- Job: right-hand lever of pruning shears; it drives the cutting blade and carries the thumb lock.
- Datum: pivot axis, shearing plane z = 0, y toward the jaws, jaws open, seen from the front.
- Blade: z = 0 to 2.8, driven by a rivet at (-15, 15.2) with 1.2 kN.
- Pivot bush: 11.03 mm, pressed in from the front; collar 13.4 × 1.5 mm, 0.2 mm proud of z = 8.8.
- Lock: M4 screw at (15.9, -16.6). The lever, 2 mm thick, lies on z = -10.5 and needs a stop when released, thumb end at 192 degrees. Opposite the thumb it narrows from about 12 mm wide at the screw to a nose of 2 mm radius, its tip 18.2 mm from the screw.
- Spring end: 7 mm, at (23.7, -30), pointing inward and 20 degrees down.
- Opening ends on the counter-blade's back edge, a line through (10.7, -1.3) at 48 degrees. Closing, 47 degrees later, ends on the other handle.
- Grip from (32.1, -38.3), splayed 25.5 degrees; cover 1.6 mm thick, 16.6 mm across.
- 300 N at 86 mm; outdoors; 200,000 a year.

Die-cast aluminium A380 forms the stops, the spring peg and the lock's boss in one shot. The bush seat is then reamed, the rivet hole drilled and the lock hole tapped. Powder coat protects the rest.

A 6 mm cheek with a finger backs the blade and takes the drive rivet in a 4 mm hole: 1.2 kN on about 4 × 6 mm is 50 MPa. The bush seat is 11 mm, a 0.03 mm press fit, with a recess for the collar.

A low ledge meets the counter-blade's back when open. A 5 mm wide pad, 21.5 mm from the pivot, ends the closing stroke. On the rear, a boss seats the lock's axle and a round lug stops the released lever by its flank.

The shank is 13.4 mm across, cored from both faces to a 3 mm web. It sees about 46 MPa at 300 N.

The part in FreeCAD (millimetres):

```python
"""Blade handle."""

import FreeCAD as App
import Part
from FreeCAD import Vector
from math import asin, atan2, copysign, cos, hypot, radians, sin, tan

STROKE = 47
PLATE, CHEEK = 2.8, 6  # blade and hook plate, ground from 3 mm strip; the casting behind each
PAD = 1.7  # the boss under the lock
FACE = PLATE + CHEEK
REAR = FACE + PAD
DRIVE_AT, DRIVE_TAIL_D = (-15, 15.2), 4.6  # the rivet that drives the blade: its end, upset flush, shows as a ring on the finger
DRIVE_HOLE = 4
DRAFT, CORE_DRAFT, EDGE_BREAK = 1.5, 3, 0.8
SHOULDER = [(15.8, -24.4, 1.3), (32.8, -9.7, 1.5)]
HEADS = [(14.2, 4, 5), (9.3, 14.5, 13), (-7.3, 14.2, 11), (-27, 41.8, 3.1), (-11.5, -14.4, 15), (3.2, -14.3, 8), (9.1, -11.8, 2.8), (11.3, -24.8, 1.5), *SHOULDER]
ROOMS = [(32, 18, 2), (15.3, 0.4, 3), (14.5, -8.8, 12), (2, -21, 2)]  # the wall behind the cheek
NEST, RIM_H = [(11, -5.5, 11), (-0.2, -21, 2)], 2.3  # a rim beside each plate's heel ties the cheek to its shoulder
POCKETS = [(17.4, -2.2, 1.9), (29, -10.1, 1.9), (20.8, -17.6, 1.9), (19.3, -12.3, 3), (15.6, -11, 1.9)]  # they core the shoulders from the rear
POCKET_FLOOR, WEB = 3.5, 3
NECK_SLOTS = [((25, -20.5), (32.5, -15.2), 5), ((33, -23.3), (32.8, -35), 4.5)]  # end, end, width: the shank is an H section
SHANK_SLOTS, SHANK_SLOT_W = [(7.5, 27.5), (35.5, 55.5)], 5  # along the sleeve
TAIL_SLOTS = ((59.3, -95.2), (62.6, -99), 5)
STOP_R, STOP_ANGLE, STOP_W, STOP_H = 21.5, 244.5, 5, 6  # the pads that end the stroke, and where they meet; low and undrafted, they bear flat
LEDGE, LEDGE_H = [(10.7, -1.3, 1), (14.9, 3.3, 1), (18, 0, 1), (15.5, -7, 1), (10.7, -4, 1)], 3  # under the blade handle's rim: it meets the hook's back when open
GATE_SLANT, GATE_AT = 30, 24.9  # a flat on the shank's corner for the gate
LOCK_BOSS_R = 4.3
LUG_R, LUG_ALONG, LUG_ROOT = 2.5, 8.2, 7  # a lug stands through the blade handle's cover and stops the released lock by its nose
LUG_SLOT = ((29.7, -17.2), *NECK_SLOTS[0][1:])  # the rear slot ends short of it
PEG_D, PEG_L = 4.6, 4.5  # the spring stands on a cast shoulder round each peg
WALL = 1.6
NECK = [(37.5, -12.2, 23.8, -27.8, 10.1, 2.5), (40.6, -17, 24.6, -31, 10.1, 2.9), (39.3, -24, 25.3, -35, 10, 3.2), (38.7, -30, 25.6, -39, 9.5, 4.2)]
ROOT = (31, -7.8, 14.6, -23.2, 9.5, 2.4)  # where the shank starts in the shoulder
TAILS = [(68, -97, 57.5, -102, 7.1, 5), (72.8, -103.5, 64.8, -107.8, 6.8, 3.9), (78.5, -108, 72, -113.5, 6.3, 3.8),
         (83, -111.2, 78, -117.7, 5.4, 3.6), (85.1, -113.7, 81.8, -119.2, 4, 2.8), (85.4, -116.5, 84.4, -118.3, 1.4, 0.9)]
SLEEVE_TOP, SPLAY = (32.1, -38.3), 25.5
SLEEVE_L = 74.5
SHANK_D, SHANK_END_R = 16.6, 3  # the cover is round, and fills the sleeve to its end
NECK_END, TAIL_START = 3, 59  # along the sleeve
SEAT, SEAT_TILT, SEAT_D = (23.7, -30), 20, 7.4
BUSH_SEAT = 11
COLLAR_SEAT = 13.7
COLLAR_T = 1.5
PROUD = 0.2
SHEET = 2
SCREW_D = 4
TAP_DEPTH = 9
LOCK_AT, LOCK_ANGLE = (15.9, -16.6), 192
HUB_R = 6
NOSE_L = 18.2
NOSE_R = 2
UP, DOWN = Vector(0, 0, 1), Vector(0, 0, -1)


def polar(r, angle):
    return Vector(r * cos(radians(angle)), r * sin(radians(angle)), 0)


def frame(at, x, y):
    """The plane through a point, with its x and y along two directions."""
    return App.Placement(Vector(*at), App.Rotation(x, y, x.cross(y), "XYZ"))


NOSE_TAPER = atan2(HUB_R, NOSE_L - NOSE_R) - asin(NOSE_R / hypot(HUB_R, NOSE_L - NOSE_R))
LUG_AT = (
    Vector(*LOCK_AT)
    + polar(-LUG_ALONG, LOCK_ANGLE)
    + polar(HUB_R - LUG_ALONG * tan(NOSE_TAPER) + LUG_R / cos(NOSE_TAPER), LOCK_ANGLE + 90)
)
SEAT_PLANE = frame(SEAT, UP, polar(1, 180 + SEAT_TILT))


def outline(corners, inset=0, plane=App.Placement()):
    """A closed outline with rounded corners (x, y, radius), drawn inwards by the inset."""
    points = [Vector(c[0], c[1], 0) for c in corners]
    sides = list(zip(points, points[1:] + points[:1]))
    turn = copysign(1, sum(a.cross(b).z for a, b in sides))
    normals = [Vector(0, 0, turn).cross(b - a).normalize() for a, b in sides]  # they point inwards
    arcs = []
    for k, (point, corner) in enumerate(zip(points, corners)):
        n1, n2 = normals[k - 1], normals[k]
        r = copysign(corner[2], turn * n1.cross(n2).z)  # negative in a hollow corner
        centre = point + (n1 + n2) * (r / (1 + n1.dot(n2)))
        arcs.append([plane.multVec(centre - n * (r - inset)) for n in (n1, (n1 + n2).normalize(), n2)])
    edges = []
    last = arcs[0][2]
    for (start, middle, end), corner in zip(arcs[1:] + arcs[:1], corners[1:] + corners[:1]):
        edges.append(Part.LineSegment(last, start).toShape())
        if corner[2]:
            edges.append(Part.Arc(start, middle, end).toShape())
        last = end
    return Part.Wire(edges)


def slot(ends, inset=0):
    a, b, r = Vector(*ends[0]), Vector(*ends[1]), ends[2] / 2 - inset
    along = (b - a).normalize() * r
    across = Vector(-along.y, along.x, 0)
    return Part.Wire([
        Part.LineSegment(a + across, b + across).toShape(),
        Part.Arc(b + across, b + along, b - across).toShape(),
        Part.LineSegment(b - across, a - across).toShape(),
        Part.Arc(a - across, a - along, a + across).toShape(),
    ])


def slab(shape, plan, half, angle=DRAFT):
    """A plan drafted both ways from z = 0, with rounded edges."""
    middle, end = shape(plan), shape(plan, half * tan(radians(angle)))
    solid = Part.makeLoft([end.translated(Vector(0, 0, -half)), middle, end.translated(Vector(0, 0, half))], True, True)
    rims = [edge for edge in solid.Edges if abs(edge.CenterOfMass.z) > 0.9 * half]
    return solid.makeFillet(EDGE_BREAK, rims)


def spun(profile, plane):
    """A round piece from its half section, corners (r, z, radius), turned about the y axis of a plane."""
    axis = plane.Rotation.multVec(Vector(0, 1, 0))
    return Part.Face(outline(profile, plane=plane)).revolve(plane.Base, axis, 360)


def grip_section(row, inset):
    """Flat on top, drafted at the sides, with round edges."""
    outer, inner = Vector(*row[:2]), Vector(*row[2:4])
    w, h, r = (outer - inner).Length / 2 - inset, row[4] - inset, max(row[5] - inset, EDGE_BREAK)
    top, across = w - h * tan(radians(CORE_DRAFT)), (outer - inner).normalize()
    plane = frame((outer + inner) * 0.5, across, UP)
    return outline([(w, 0, 0), (top, h, r), (-top, h, r), (-w, 0, 0), (-top, -h, r), (top, -h, r)], plane=plane)


def eased(rows):
    """The rows with one more between each two, on a smooth curve through them."""
    padded = [[2 * a - b for a, b in zip(*rows[:2])], *rows, [2 * b - a for a, b in zip(*rows[-2:])]]
    between = [[(9 * (b + c) - a - d) / 16 for a, b, c, d in zip(*padded[k:k + 4])] for k in range(len(rows) - 1)]
    return [row for pair in zip(rows, between) for row in pair] + [rows[-1]]


def grip_loft(rows, inset):
    return Part.makeLoft([grip_section(row, inset) for row in eased(rows)], True, False, False, 8)


def sleeve_axis(along):
    return Vector(*SLEEVE_TOP) + polar(along, SPLAY - 90)


def grip(neck, tail, inset):
    """The cover from its shoulder to its tail or, inset, the shank in it."""
    r, end = SHANK_D / 2 - 0.3, SLEEVE_L - inset
    across, ends = polar(r, SPLAY), [sleeve_axis(along) for along in (NECK_END, TAIL_START)]
    first, last = [(c.x + across.x, c.y + across.y, c.x - across.x, c.y - across.y, r, r - 0.5) for c in ends]
    shank = [(0, NECK_END, 0), (SHANK_D / 2 - inset, NECK_END, 0), (SHANK_D / 2 - inset, end, SHANK_END_R - inset), (0, end, 0)]
    return (
        grip_loft([*neck, first], inset)
        .fuse(spun(shank, frame(SLEEVE_TOP, polar(1, SPLAY), polar(1, SPLAY - 90))))
        .fuse(grip_loft([last, *tail], inset))
    )


def room(wall, top):
    """What is kept free behind a cheek, for the plates and the other handle."""
    plan = [*wall, (-45, wall[-1][1], 2), (-45, 75, 2), (wall[0][0], 75, 2)]
    return slab(outline, plan, REAR + top, CORE_DRAFT).translated(Vector(0, 0, -REAR))


def casting():
    """A handle without its holes."""
    slots = [*NECK_SLOTS, *[(sleeve_axis(a), sleeve_axis(b), SHANK_SLOT_W) for a, b in SHANK_SLOTS], TAIL_SLOTS]
    rear_slots = [LUG_SLOT, *slots[1:]]
    pad = outline([(STOP_R + x * STOP_W, y * STOP_W, 0.5) for x, y in ((-0.5, 0), (0.5, 0), (0.5, 1), (-0.5, 1))])
    pad = Part.Face(pad).extrude(Vector(0, 0, STOP_H)).translated(Vector(0, 0, -STOP_H / 2))
    lean = FACE * tan(radians(DRAFT))
    gate_plane = frame(polar(GATE_AT, GATE_SLANT), polar(1, GATE_SLANT), UP)
    gate = [(0, 0), (-lean, -FACE), (FACE, -FACE), (FACE, FACE), (-lean, FACE), (0, 0)]
    gate = Part.makePolygon([gate_plane.multVec(Vector(x, y, 0)) for x, y in gate])
    gate = Part.Face(gate).extrude(polar(2 * GATE_AT, GATE_SLANT - 90))
    part = (
        slab(outline, HEADS, FACE)
        .cut(room(ROOMS, PLATE - RIM_H))
        .cut(room(NEST, PLATE))
        .fuse(pad.rotated(Vector(0, 0, 0), UP, STOP_ANGLE + STROKE))
        .fuse(slab(outline, LEDGE, LEDGE_H).translated(Vector(0, 0, PLATE - RIM_H)))
        .fuse(grip([ROOT, *NECK], TAILS[:-1], WALL))
        .cut(gate)
        .cut(slab(outline, POCKETS, 2 * FACE - POCKET_FLOOR, CORE_DRAFT).translated(Vector(0, 0, -FACE)))
    )
    for z, row in ((FACE, slots), (-FACE, rear_slots)):
        for s in row:
            part = part.cut(slab(slot, s, FACE - WEB / 2, CORE_DRAFT).translated(Vector(0, 0, z)))
    boss = Part.makeCone(LOCK_BOSS_R - 0.2, LOCK_BOSS_R + 0.1, PAD + 1, Vector(*LOCK_AT, -REAR), UP)
    collar_seat = Part.makeCylinder(COLLAR_SEAT / 2, COLLAR_T - PROUD, Vector(0, 0, FACE), DOWN)
    foot, top = (LUG_R + (REAR - z) * tan(radians(CORE_DRAFT)) for z in (LUG_ROOT, REAR + SHEET))
    lug = [(0, LUG_ROOT, 0), (foot, LUG_ROOT, 0), (top, REAR + SHEET, EDGE_BREAK), (0, REAR + SHEET, 0)]
    peg = [(0, -2 * WALL, 0), (SEAT_D / 2, -2 * WALL, 0), (SEAT_D / 2, 0, 0), (PEG_D / 2, 0, 0), (PEG_D / 2, PEG_L, PEG_D / 3), (0, PEG_L, 0)]
    return (
        part.fuse(boss)
        .cut(collar_seat)
        .fuse(spun(lug, frame(LUG_AT, Vector(1, 0, 0), DOWN)))
        .fuse(spun(peg, SEAT_PLANE))
    )


drive = Vector(*DRIVE_AT, FACE)
result = (
    casting()
    .cut(Part.makeCylinder(BUSH_SEAT / 2, 2 * FACE, Vector(0, 0, FACE), DOWN))
    .cut(Part.makeCylinder(DRIVE_HOLE / 2, 2 * FACE, drive, DOWN))
    .cut(Part.makeCone(DRIVE_TAIL_D / 2, 0, DRIVE_TAIL_D / 2, drive, DOWN))
    .cut(Part.makeCylinder(SCREW_D / 2, TAP_DEPTH, Vector(*LOCK_AT, -REAR), UP))
    .removeSplitter()
)
Part.show(result)
```
